The rear wheels of a tracked robot turn freely on a fixed-position 20 mm shaft, and this is the middle of such a wheel. Two plastic discs, 44.45 mm apart, are screwed to its ends, each with four M4 countersunk screws on a 43 mm circle; the screws reach 9.65 mm beyond the disc. Inside are two 20 × 32 × 7 mm ball bearings, and outside each of them a 24 × 32 × 5 mm lip seal, which runs on a sleeve 6 mm long that ends level with the hub. The wheel's rim leaves a space 92 mm across between the discs. Belt pull and weight load a wheel with up to 670 N. It runs in mud and water. Two per robot make 50 a year.

Bearing and seal have the same 32 mm outside, so one plain bore at each end takes both: 13 mm deep, 7 for the bearing and 6 for the seal. It is 31.98 mm for a press fit. Between the seats the bore narrows to 28.5 mm, which leaves a shoulder that touches only the bearings' outer rings. Each bearing carries about 335 N.

The hub is turned from 6061 bar, 52 mm across and 44.45 mm long. Between two 8 mm flanges it is cut down to a 37 mm waist. This saves weight where the screws don't need metal, and still leaves 2.5 mm of wall round the seats. The M4 holes lie outside the waist, so they go straight through the flanges, and the long screws end in the open instead of on a hole's floor. In the flange, 3.5 mm remains between screw and bearing seat. The hub is anodised against mud and water, with the seats masked to keep their size.

The part in build123d (millimetres):

```python
"""Idler hub. Each seat takes a bearing and, outside it, a lip seal"""

from build123d import *

LEAD_IN = 0.5
WHEEL_W = 44.45
HUB_FLANGE = 8
IDLER_WAIST_D = 37
IDLER_HUB_D = 52
IDLER_SCREW_R = 21.5
B6804 = (20, 32, 7, 23.8, 28.2)
PRESS = 0.02
SEAT_D = B6804[1] - PRESS
RELIEF_D = 28.5
LAND_L = 6


def outline(*corners):
    """A polygon; a corner's third number rounds it."""
    with BuildSketch() as sketch:
        Polygon(*(c[:2] for c in corners), align=None)
        for x, y, r in (c for c in corners if len(c) > 2 and c[2]):
            fillet(sketch.vertices().sort_by_distance((x, y, 0))[0], r)
    return sketch.sketch


def half_section(*corners):
    """Corners (r, z) of a turned piece; a third number chamfers that corner."""
    points = []
    for a, p, b in zip(corners[-1:] + corners, corners, corners[1:] + corners[:1]):
        here = Vector(p[:2])
        points += [here + (Vector(q[:2]) - here).normalized() * p[2] for q in (a, b)] if len(p) > 2 else [here]
    return Plane.XZ * outline(*((p.X, p.Y) for p in points))


def waist(hub_d, d):
    half = WHEEL_W / 2 - HUB_FLANGE
    return [(hub_d / 2, -half), (d / 2, -half), (d / 2, half), (hub_d / 2, half)]


r, half, seat, floor = IDLER_HUB_D / 2, WHEEL_W / 2, SEAT_D / 2, WHEEL_W / 2 - LAND_L - B6804[2]
with BuildPart() as hub:
    revolve(half_section((seat, -half, LEAD_IN), (r, -half, LEAD_IN), *waist(IDLER_HUB_D, IDLER_WAIST_D), (r, half, LEAD_IN),
                         (seat, half, LEAD_IN), (seat, floor), (RELIEF_D / 2, floor), (RELIEF_D / 2, -floor), (seat, -floor)))
    with PolarLocations(IDLER_SCREW_R, 4, 45):
        Hole(4 / 2)

result = hub.part
```
